Two bulkheads, 887 mm apart over their outer faces, enclose a diesel set. Design the roof over them; both side doors hang from it.

Section: level for 250 mm either side of the middle, then falling 32 mm over the next 298 to the eaves. Each bulkhead has a 32 mm flange with M6 nuts, 19 mm from its outer face: two on the level part, 150 either side, and one on each slope, 100 mm up from the eaves.

The doors' upper edges lie 62 mm up the slope; leave 5 mm of gap. Each door has two friction hinges, 340 mm either side of mid-length, with 52 mm leaves and 4 Nm each. Their M5 screws sit 32 mm above the gap's middle, 32 apart.

From the front bulkhead's outer face: a 45 mm exhaust pipe passes at 817, 25 left of the middle; an antenna with an M8 stud stands at 597, 200 left.

Rain, sun, engine heat. 300 a year.

The hinges decide the material. One hinge puts 4 Nm into a strip 52 mm wide; in 1.5 mm sheet that is 4,000 / (52 × 1.5² / 6) = 205 MPa. Soft deep-drawing steel could stay bent, so I take S355, 1.5 mm thick.

One sheet spans both slopes, without a seam to leak. It is laser-cut, rolled to a 100 mm radius at the two ridges, which turn by only 6 degrees, and bent down at both long edges. These 20 mm lips stiffen the edges that carry the doors. They stop 36 mm short of each end, to clear the bulkheads' flanges.

Eight 6.6 mm holes meet the bulkheads' nuts, and eight of 5.5 take the hinges' screws. The exhaust's hole is 70 across: 12.5 mm of air all round keeps the hot pipe off the paint and lets the engine shake on its mounts. A 9 mm hole takes the antenna's stud.

With bare slopes, each side's water would follow the lip down through the door's gap: at 30 mm an hour, 0.48 × 0.887 m sheds 13 litres an hour into the bay. So each slope has a rail of EPDM rubber, 10 mm square, glued onto the paint from end to end with its lower edge 115 mm up from the eaves, clear of hinges and screws. It leads the water off at the ends.

The 48 mm of slope below the rail still shed 1.3 litres an hour toward the gap, so a sponge strip 15 mm wide is glued along each lip, with its top level with the roof. The door's thin upper edge faces the lip's round bend, where the gap is 6 to 9.5 mm, so a strip of 7 would hardly touch it. I take 10: the shut door presses into it, and this water runs on over the door, whose air holes may take in some of it. At the ends, where lip and strip stop short, 0.1 litres an hour a side can still get in.

A flush exhaust hole would drain the level part, on which 13 litres an hour fall, so a steel rim 5 mm high is welded round it. Rain that falls straight between rim and pipe, up to 0.07 litres an hour, still gets in.

The model, in build123d, shows the rubber rails and the sponge strips as one solid with the sheet:

```python
"""Bay roof. x runs aft, and is 203 at the front bulkhead's outer face; -y is left; the level part's top lies at z = 1335."""

from itertools import pairwise
from build123d import *

X, Y, Z = Vector(1, 0, 0), Vector(0, 1, 0), Vector(0, 0, 1)
SIDES = (-1, 1)
CUT = Mode.SUBTRACT
PANEL = 1.5
THICK = 12
CLEAR = {3: 3.4, 4: 4.5, 5: 5.5, 6: 6.6, 8: 9, 10: 11, 12: 13.5, 20: 22}
DECK = 610
DECK_HALF = 620
TAIL_X = 1090
CREASE = 915
BODY_HALF = 640
CROWN = 1335
ANTENNA_Y = -200
ANTENNA_X = (-90, 800)
LEAF_HOLES = (-16, 16)
LEAF_REACH = 32
BAY_FRONT, EAVES_Y, EAVES_Z, RIDGE_Y, RIDGE_R, ROOF_LIP_R, BAY_FLANGE = 203, 548, 1303, 250, 100, 3, 32
BAY_SECTION = [(DECK_HALF, DECK), (BODY_HALF, CREASE), (EAVES_Y, EAVES_Z), (RIDGE_Y, CROWN)]
BAY_MID, BAY_L = (BAY_FRONT + TAIL_X) / 2, TAIL_X - BAY_FRONT
DOOR_TOP = 62
DOOR_GAP = 5
DOOR_HINGE_X = 340
ROOF_SCREWS = (-150, 150)
SLOPE_SCREW = 100
FLANGE_HOLE = 19
EXHAUST_Y = -25
PIPE_END = 1020
PIPE_HOLE = 70
PIPE_RIM = 5
RAIL, RAIL_V = 10, 115  # the rubber rail is square; its lower edge lies so far up the slope
STRIP_T, STRIP_W = 10, 15  # the sponge strip


def outline(*corners):
    """A face through corners (u, v), or (u, v, radius) where they are rounded."""
    with BuildSketch() as sketch:
        with BuildLine():
            FilletPolyline(*[c[:2] for c in corners], radius=[c[2] if len(c) > 2 else 0 for c in corners], close=True)
        make_face()
    face = sketch.face()
    return Sketch([face if face.normal_at().Z > 0 else -face])


def inside(path, t):
    """The polyline t to the left of this one."""
    lefts = [(Vector(b) - Vector(a)).normalized().rotate(Axis.Z, 90) for a, b in pairwise(path)]
    shifts = [lefts[0], *((a + b) / (1 + a.dot(b)) for a, b in pairwise(lefts)), lefts[-1]]
    return [(p[0] + t * s.X, p[1] + t * s.Y) for p, s in zip(path, shifts)]


def bent(path, t, r=None):
    """The section of a sheet that lies to the left of path, with inside radius r at each bend, or that of a corner (u, v, radius)."""
    radii, path = [p[2] if len(p) > 2 else r or t for p in path[1:-1]], [p[:2] for p in path]
    left = [(Vector(b) - Vector(a)).cross(Vector(c) - Vector(b)).Z > 0 for a, b, c in zip(path, path[1:], path[2:])]
    near = zip(path, [0, *(radius + t * turn for radius, turn in zip(radii, left)), 0])
    far = zip(inside(path, t), [0, *(radius + t * (not turn) for radius, turn in zip(radii, left)), 0])
    return outline(*[(*p, radius) for p, radius in [*near, *list(far)[::-1]]])


def at(x, y, z, up=Z, along=None):
    """A place whose z axis points along up."""
    return Plane((x, y, z), x_dir=along or (Y if abs(up.X) > 0.9 else X), z_dir=up).location


def holes(d, points, plane=Plane.XY, depth=THICK):
    """Feature: holes from points (u, v) of a plane, along its normal."""
    add([Solid.make_cylinder(d / 2, depth, Plane(plane.from_local_coords(p), z_dir=plane.z_dir)) for p in points], mode=CUT)


OUTWARD = Rot(0, 180, 0)


def bay_face(s, k):
    """Face k of the bay on side s (0 below the crease, 1 above it, 2 the roof's slope): y runs up it, z inward."""
    (y0, z0), (y1, z1) = BAY_SECTION[k:k + 2]
    return Plane((BAY_MID, s * y0, z0), x_dir=X * s, z_dir=(X * s).cross(Vector(0, s * (y1 - y0), z1 - z0)))


def on_bay(s, k, u, v, w=0):
    """A place on that face, with z outward."""
    return bay_face(s, k).location * Pos(u, v, -w) * OUTWARD


SCREW_U = BAY_L / 2 - FLANGE_HOLE
CLEAR_U = BAY_L / 2 - BAY_FLANGE - 4
ROOF_FIXINGS = [*[on_bay(s, 2, e * SCREW_U, SLOPE_SCREW) for s in SIDES for e in SIDES],
                *[at(BAY_MID + e * SCREW_U, y, CROWN) for e in SIDES for y in ROOF_SCREWS]]
HINGE_V = DOOR_TOP + DOOR_GAP / 2


def leaf_holes(way):
    return [(e * DOOR_HINGE_X + u, HINGE_V + way * LEAF_REACH) for e in SIDES for u in LEAF_HOLES]


def bar(s, length, v, wide, low, high):
    """A bar along the middle of a slope, from v upward, and from low to high over its face."""
    return on_bay(s, 2, length / 2, v, low) * Solid.make_box(length, wide, high - low)


edge, lip = DOOR_TOP + DOOR_GAP, 20
hem, corner = (tuple(bay_face(1, 2).from_local_coords((0, edge, w)))[1:] for w in (lip, 0))
side = [hem, (*corner, ROOF_LIP_R), (RIDGE_Y, CROWN, RIDGE_R)]
with BuildPart() as roof:
    extrude(Plane.YZ.offset(BAY_MID) * bent(side + [(-y, *rest) for y, *rest in side[::-1]], PANEL), BAY_L / 2, both=True)
    for s in SIDES:
        with BuildSketch(bay_face(s, 2).offset(-1)):  # the lips stop short of the bulkheads' flanges
            with Locations([(e * BAY_L / 2, edge) for e in SIDES]):
                Rectangle(BAY_L - 2 * CLEAR_U, 2 * (ROOF_LIP_R + PANEL))
        extrude(amount=lip + 2, mode=CUT)
        holes(CLEAR[5], leaf_holes(1), bay_face(s, 2), PANEL)
        add(bar(s, BAY_L, RAIL_V, RAIL, -1, RAIL))  # rubber rail, glued on
        add(bar(s, 2 * CLEAR_U, edge - STRIP_T, STRIP_T + PANEL / 2, -STRIP_W, -PANEL))  # sponge strip, as the shut door presses it down
    add([place * Solid.make_cylinder(CLEAR[6] / 2, PANEL, Plane((0, 0, -PANEL))) for place in ROOF_FIXINGS], mode=CUT)
    holes(CLEAR[8], [(ANTENNA_X[1], ANTENNA_Y)], Plane.XY.offset(CROWN - PANEL))
    add(Solid.make_cylinder(PIPE_HOLE / 2 + PANEL, PIPE_RIM + 1, Plane((PIPE_END, EXHAUST_Y, CROWN - 1))))  # welded rim
    holes(PIPE_HOLE, [(PIPE_END, EXHAUST_Y)], Plane.XY.offset(CROWN - PANEL))

result = roof.part
```
